In a rotating chuck, two air cylinders each swing on a fixed post of 15.94 mm diameter by a rear eye 20 mm thick and 30 mm across. The eye lies against the post's 24 mm shoulder, and a cover plate closes the post 77.1 mm from that shoulder. Something has to fill the rest of the post, so that the eye cannot wander along it but still swings freely with 0.2 mm of end play in all; the posts lie level, so the cylinder's 1,870 N and its weight act across them, and 240 pieces are needed a year.

A plain sleeve is enough, since the cylinder's force goes straight from eye to post and the sleeve only keeps the eye in its place. Its length is the one size that matters: 77.1 - 20 - 0.2 = 56.9 mm. Longer, and it would pinch the eye; much shorter, and the cylinder could shift along the post.

The 16 mm bore slips over the 15.94 mm post. The outside is 24 mm, like the shoulder on the eye's other side, so the eye is held between equal faces. That leaves a 4 mm wall, stiff enough to turn and part off cleanly.

It is turned and drilled from S355 bar, then blackened.

CAD program (FreeCAD, mm):

```python
"""Post spacer. Keeps a clamp cylinder's eye down on its post's foot."""

import FreeCAD as App
import Part
from FreeCAD import Vector

SLIDING = 0.1
FACE_Z = 212
POST_D = 16
POST_FOOT_D = 24
CLAMP_Z = 145
CLAMP_EYE = 20
CLAMP_EYE_TOP = CLAMP_Z + CLAMP_EYE / 2 + SLIDING

outside = POST_FOOT_D
inside = POST_D
height = FACE_Z - CLAMP_EYE_TOP

part = Part.makeCylinder(outside / 2, height)
part = part.cut(Part.makeCylinder(inside / 2, height))

result = part
Part.show(result)
```
